Under the 2 mm mild-steel deck of a facade painting robot, up to ten sheathed cables of 5 to 10 mm run side by side in one vertical column, and this part keeps them there at three places 420 mm apart. Measured down from the deck's flat underside, the top cable (8 mm) has its centre at 53 mm and the lowest (10 mm) at 134 mm. The load is only the cables' own weight, the machine sways and is used outdoors, and 36 are needed a year.

The cables weigh little, so the part only has to be stiff enough not to flap, and easy to fix to the deck. I cut it from 2 mm mild steel and fold it once. The 24 × 32 mm foot is welded under the deck, and both are coated together.

The leg hangs 155 mm down and has one upright slot, 14 mm wide, from 43 to 143 mm below the deck. The top cable's edge is at 49 mm and the lowest one's at 139 mm, so the whole column fits. The 10 mm cable has 2 mm free on each side. Thin cables can still slip past each other, which does no harm.

Square edges would chafe the sheaths as the machine sways, and some of these cables carry 400 V. So the slot has a radius of 0.5 mm all round on both faces, made ahead of the coating.

I leave the slot closed, with 12 mm of metal under it. Nothing can drop out when the machine sways. The price is that each cable is threaded through from its end.

The part in build123d (millimetres):

```python
"""Cable comb."""

from build123d import *

SHEET = 2
COMB = (32, 155)
COMB_FOOT = 24
COMB_SLOT = (14, 100)
COMB_EDGE = 0.5  # radius of the slot's edges, on both faces
CUT = Mode.SUBTRACT


def folded(path, t=SHEET, r=None):
    """The section of a folded sheet: the metal lies left of the path, and the bends have an inside radius of r, or of one thickness if none is given."""
    path = [Vector(p) for p in path]
    ways = [(b - a).normalized() for a, b in zip(path, path[1:])]
    lefts = [Vector(-w.Y, w.X) * t for w in ways]
    other = [p + n for p, n in zip(path, [lefts[0], *(a + b for a, b in zip(lefts, lefts[1:])), lefts[-1]])]
    with BuildSketch() as section:
        Polygon(*path, *other[::-1], align=None)
        for k, (a, b) in enumerate(zip(ways, ways[1:]), 1):
            inner, outer = (other[k], path[k]) if a.cross(b).Z > 0 else (path[k], other[k])
            fillet(section.vertices().sort_by_distance(outer)[0], (r or t) + t)
            fillet(section.vertices().sort_by_distance(inner)[0], r or t)
    return section.sketch


def fold(plane, path, low, high, t=SHEET, r=None):
    """That section on a plane, drawn out from low to high along the plane's normal."""
    extrude(plane.offset(low) * folded(path, t, r), high - low, dir=plane.z_dir)


with BuildPart() as comb:
    fold(Plane.XZ, [(COMB_FOOT, 0), (0, 0), (0, -COMB[1])], -COMB[0] / 2, COMB[0] / 2)
    with BuildSketch(Plane.YZ):
        with Locations((0, COMB_SLOT[1] / 2 + 12 - COMB[1])):
            SlotOverall(*COMB_SLOT[::-1], rotation=90)
    extrude(amount=SHEET, mode=CUT)
    fillet([e for face in comb.faces().filter_by(Plane.YZ) for slot in face.inner_wires() for e in slot.edges()], COMB_EDGE)  # spares the cables' sheaths

result = comb.part
```
